In a handheld vacuum gauge, this tube encloses a hot wire and carries the case. Heights count from the port's sealing face. A 316L flange, bore 10 mm and neck 12.5 mm, surrounds the tube from 2.5 to 8.5. A screen 6.8 mm across and 0.5 thick sits in the mouth, its inner face at 3.5. The case's 3 mm plate rests at 30.4; its 10.2 mm hole has a flat 4.3 from the axis. Above come a 0.5 mm washer and an M10 x 0.75 nut, 10 mm long, tightened to 6 N m. A feedthrough 8 mm across, with a 5.96 mm spigot, closes the end at 50. The wire lies on the axis from 15 to 45, and its supports reach 2.1 mm out. Helium leakage stays below 1e-8 mbar l/s under a 50 N side pull at height 109. Yearly need: 2,000.

Both ends must be helium-tight, so I weld them and choose 316L, turned from bar with one milled flat.

The bore is 6 mm, to take the feedthrough's spigot. That leaves 0.9 mm round the wire's supports and 1.2 mm of wall behind the flat. A 7 mm counterbore, 1 mm deep, seats the screen.

The 9.96 mm spigot fits the flange, and the 12.5 mm body continues its neck up to a shoulder at 30.4, where the plate rests. The flat, 4.2 mm from the axis, keys the plate. The threaded part ends at 44.5, just past the nut.

Above it the tube steps down to 9 mm and then to a lip 8 mm across. The lip matches the feedthrough's diameter, so a weld round the rim melts both edges.

The thread root carries most. Clamping gives about 3,000 N / 35.7 mm² = 84 MPa, and the pull adds at most 70, against a yield near 205.

The part in build123d (millimetres):

```python
"""Sensor tube."""

from build123d import *

KF_RECESS = 2.5
FLANGE_L = 8.5
STEM_D = 12.5
STEM_OUT = 29
SPIGOT_D, BORE_D, STEP_D, LIP_D = 10, 6, 9, 8
SPIGOT_PLAY = 0.04
THREAD_D = 10
THREAD_TOP = 44.5
THREAD_LEAD_IN = 0.5
STEP_TOP, TUBE_TOP, FLAT = 48, 50, 4.2
SCREEN_D = 7
SCREEN_SEAT = 1
SINK = 1.4
SHOULDER = STEM_OUT + SINK
UP = (Align.CENTER, Align.CENTER, Align.MIN)

steps = [(SPIGOT_D - SPIGOT_PLAY, KF_RECESS, FLANGE_L), (STEM_D, FLANGE_L, SHOULDER), (THREAD_D, SHOULDER, THREAD_TOP)]
with BuildPart() as tube:
    for d, start, end in steps:
        with Locations((0, 0, start)):
            Cylinder(d / 2, end - start, align=UP)
    chamfer(tube.faces().sort_by(Axis.Z)[-1].edges(), THREAD_LEAD_IN)
    with Locations((0, 0, THREAD_TOP)):
        Cylinder(STEP_D / 2, STEP_TOP - THREAD_TOP, align=UP)
        Cylinder(LIP_D / 2, TUBE_TOP - THREAD_TOP, align=UP)  # weld lip
    Cylinder(BORE_D / 2, TUBE_TOP, align=UP, mode=Mode.SUBTRACT)
    Cylinder(SCREEN_D / 2, KF_RECESS + SCREEN_SEAT, align=UP, mode=Mode.SUBTRACT)
    with Locations((-FLAT - THREAD_D / 2, 0, SHOULDER)):
        Box(THREAD_D, THREAD_D, TUBE_TOP, align=UP, mode=Mode.SUBTRACT)  # keys the case

result = tube.part
```
